Side wall for the bucket of a tabletop excavator, which scoops rice and sand. Everything between the two walls is held by them.

Datum: centre of the bucket's round back; x forward, y up. All cross pieces are 3 mm thick and end in tongues 5 × 3 mm.

- Roof, level: tongue at (−2.5, 21.5).
- Two back slats, 15.4 mm wide, square to the radius: tongues at mid-width, at radius 20.5, at 47.5° and 2.5° above x.
- Lip, sloping down and back at 62° to level: tongue at (14.8, −18.0). The lip's outer face is 23 mm from the datum. Its teeth begin 20.5 mm down the slope from the foot of the perpendicular from the datum, and must stand free.
- A spacer tube at (12.5, 5) takes a 2.9 mm screw with a 5.5 mm head through this wall.
- Digging load: 5 N per wall, along the lip.
- Assembled without glue; 40,000 a year.

The wall has to hold four tongues near its rim and still leave the teeth free to dig. I laser-cut it from 3 mm plywood, with four slots of 4.9 × 2.9 mm that grip the tongues.

The back is an arc of R25. It covers the corners of the slats and leaves at least 2 mm of wood outside every slot. From the arc the edge runs straight down beside the lip for 20.5 mm and stops at the roots of the teeth.

The open edge is hollowed to R105 between the tip and the nose, so the wall doesn't push through the heap ahead of the lip. The nose is rounded to R4.5 for handling and the tip to R0.5. A 3.2 mm hole clears the screw, whose 5.5 mm head then draws the wall up against the cross pieces and backs up the press fits.

The model, in build123d:

```python
"""Bucket cheek."""

from build123d import *

SHEET = 3  # as each batch measures: the mortises' width follows it; the screw hole and the kerf offset don't
GRIP = 0.1  # a mortise is this much smaller than its tenon, both ways
MORTISE_W = SHEET - GRIP
NARROW_TENON = 5
ROOF_TENON_AT = 81
ROOF_R = 21.5  # to the middle of the sheet, as are the next two
SLAT_R = 20.5
LIP_R = 21.5
BUCKET_CENTRE = (83.5, -ROOF_R)
CHEEK_R = 25
CHEEK_TOP_X = -15
CHEEK_NOSE = (-23.5, 9.5)
CHEEK_NOSE_R = 4.5
CHEEK_HOLLOW_R = 105
CHEEK_TIP_L = 20.5
CHEEK_TIP_R = 0.5
SLAT_ANGLES = (47.5, 2.5)
LIP_ANGLE = -28
LIP_TENON_AT = 9
SLEEVE_AT = (12.5, 5)
SCREW_HOLE = 3.2


def polar(radius, angle):
    return Vector(radius, 0).rotate(Axis.Z, angle)


def corners_near(sketch, *points):
    return [sketch.vertices().sort_by_distance(Vector(p))[0] for p in points]


def cut_mortise(tenon, rotation=0):
    Rectangle(tenon - GRIP, MORTISE_W, rotation, mode=Mode.SUBTRACT)


top, nose = Vector(CHEEK_TOP_X, CHEEK_R), Vector(CHEEK_NOSE)
down_the_lip = polar(1, LIP_ANGLE - 90)
chin = polar(CHEEK_R, LIP_ANGLE)
tip = chin + down_the_lip * CHEEK_TIP_L
with BuildPart() as cheek:
    with BuildSketch() as outline:
        with BuildLine():
            Polyline(nose, top, (0, CHEEK_R))
            RadiusArc((0, CHEEK_R), chin, CHEEK_R)
            Line(chin, tip)
            RadiusArc(tip, nose, -CHEEK_HOLLOW_R)
        make_face()
        fillet(corners_near(outline, nose), CHEEK_NOSE_R)
        fillet(corners_near(outline, tip), CHEEK_TIP_R)
        with Locations((ROOF_TENON_AT - BUCKET_CENTRE[0], ROOF_R)):
            cut_mortise(NARROW_TENON)
        for angle in SLAT_ANGLES:
            with Locations(polar(SLAT_R, angle)):
                cut_mortise(NARROW_TENON, angle - 90)
        with Locations(polar(LIP_R, LIP_ANGLE) + down_the_lip * LIP_TENON_AT):
            cut_mortise(NARROW_TENON, LIP_ANGLE - 90)
        with Locations(SLEEVE_AT):
            Circle(SCREW_HOLE / 2, mode=Mode.SUBTRACT)
    extrude(amount=SHEET)

result = cheek.part
```
